In the heel of a prosthetic hand's palm sit a power switch and, 19.5 mm above it, a USB-C charging port; both must be kept from splashes, yet the switch must work through the seal and the port must open with one hand. The palm's wall is 1.9 mm thick there, with a round hole of 8 mm over the switch and a window of 13 × 7.4 mm with 1.2 mm corners over the port. The switch's 3.3 mm button stands 3.5 mm behind the wall's outer face. That face is the floor of a seat about 1.2 mm deep, which leaves the flap 0.3 mm of room all round; under the end of the lid's tab and beyond it, a hollow 0.8 mm deeper lets a fingernail in. The lid is opened daily and must not get lost, and it has to swing clear of a charging plug. Make 300 a year.

One silicone moulding does both jobs, so the lid can't be lost and there is one part to fit. The flap is 1.2 mm thick throughout.

At the switch, a hollow stub fills the 8 mm hole and a barb 0.4 mm proud snaps in behind the 1.9 mm wall. This end stays in for good. A stem 3.3 mm long stops 0.2 mm short of the switch's button, so the rubber doesn't press it by itself, and the ring of soft rubber round the stem, 1.45 mm wide and as thick as the flap, lets it move.

At the port, a rim as deep as the wall is 0.15 mm a side larger than the window and seals by its squeeze. The rim is hollow, with a wall of about 1.45 mm, so it gives way when pulled. A tether 4 mm wide and about 9 mm long joins the two ends and folds back by 120° to clear the plug. A tab beyond the window, with a ridge 0.8 mm high, gives a fingertip its hold.

The part in FreeCAD (millimetres):

```python
"""Port plug.

The origin is on the wall's outer face, in the middle of the switch's hole; y runs up to the port and z out of the palm.
Sizes named X and Z are places in the hand: X out of the palm, Z up it.
"""

import FreeCAD as App
import Part
from FreeCAD import Vector

PANEL_X = 21.9
FLAP_X = 23.8
FLAP_T = 1.2
SWITCH_Z = 13.5
PORT_Z = 33
BUTTON_D = 8
PORT_WINDOW = (13, 7.4, 1.2)
PULL_TAB = (7, 5)
BOARD_X = 15
BOARD_T = 1
SWITCH_H = 4.3


def rounded_box(width, height, thickness, corner, y, z):
    """A box with rounded upright edges, centred on x, with its low side at y and z."""
    box = Part.makeBox(width, height, thickness, Vector(-width / 2, y, z))
    upright = [e for e in box.Edges if abs(e.tangentAt(e.FirstParameter).z) > 0.9]
    return box.makeFillet(corner, upright)


def window(thickness, z, grow=0):
    """The port's window; x runs across the hand, y up it from the button."""
    width, height, corner = PORT_WINDOW
    y = PORT_Z - SWITCH_Z - height / 2 - grow
    return rounded_box(width + 2 * grow, height + 2 * grow, thickness, max(corner + grow, 0.4), y, z)


def flap():
    """The button's cap, the tether, the lid of the port and its pull tab."""
    rise = PORT_Z - SWITCH_Z
    cap = Part.makeCylinder(BUTTON_D / 2 + 1.2, FLAP_T)
    cap.rotate(Vector(0, 0, 0), Vector(0, 0, 1), 90)  # the seam lies inside the tether
    tether = Part.makeBox(4, rise, FLAP_T, Vector(-2, 0, 0))
    lid = window(FLAP_T, 0, 1.2)
    tab = rounded_box(PULL_TAB[0], PORT_WINDOW[1] / 2 + PULL_TAB[1], FLAP_T, 2, rise, 0)
    return cap.multiFuse([tether, lid, tab]).removeSplitter()


def slot(width, height, thickness, y, z):
    """A slot along x, centred on x and y, with its low side at z."""
    a, b = width / 2 - height / 2, height / 2
    edges = [
        Part.LineSegment(Vector(-a, y - b, z), Vector(a, y - b, z)).toShape(),
        Part.Arc(Vector(a, y - b, z), Vector(a + b, y, z), Vector(a, y + b, z)).toShape(),
        Part.LineSegment(Vector(a, y + b, z), Vector(-a, y + b, z)).toShape(),
        Part.Arc(Vector(-a, y + b, z), Vector(-a - b, y, z), Vector(-a, y - b, z)).toShape(),
    ]
    return Part.Face(Part.Wire(edges)).extrude(Vector(0, 0, thickness))


r, wall, rise = BUTTON_D / 2 + 0.05, FLAP_X - PANEL_X, PORT_Z - SWITCH_Z
reach = FLAP_X - BOARD_X - BOARD_T - SWITCH_H - 0.2

corners = [(r - 1, 0), (r, 0), (r, -wall), (r + 0.4, -wall), (r - 0.3, -wall - 0.7), (r - 0.9, -wall - 0.7)]
profile = Part.makePolygon([Vector(x, 0, z) for x, z in corners + corners[:1]])
ring = Part.Face(profile).revolve(Vector(0, 0, 0), Vector(0, 0, 1), 360)
pin = Part.makeCone(1.6, 1.4, reach, Vector(0, 0, 0), Vector(0, 0, -1))
collar = window(wall, -wall, 0.15).cut(window(wall, -wall, -1.3))
# the ridge on the pull tab
ridge = slot(PULL_TAB[0] - 2, 1.4, 0.8, rise + PORT_WINDOW[1] / 2 + PULL_TAB[1] - 1.2, FLAP_T)

result = flap().multiFuse([ring, pin, collar, ridge]).removeSplitter()
Part.show(result)
```
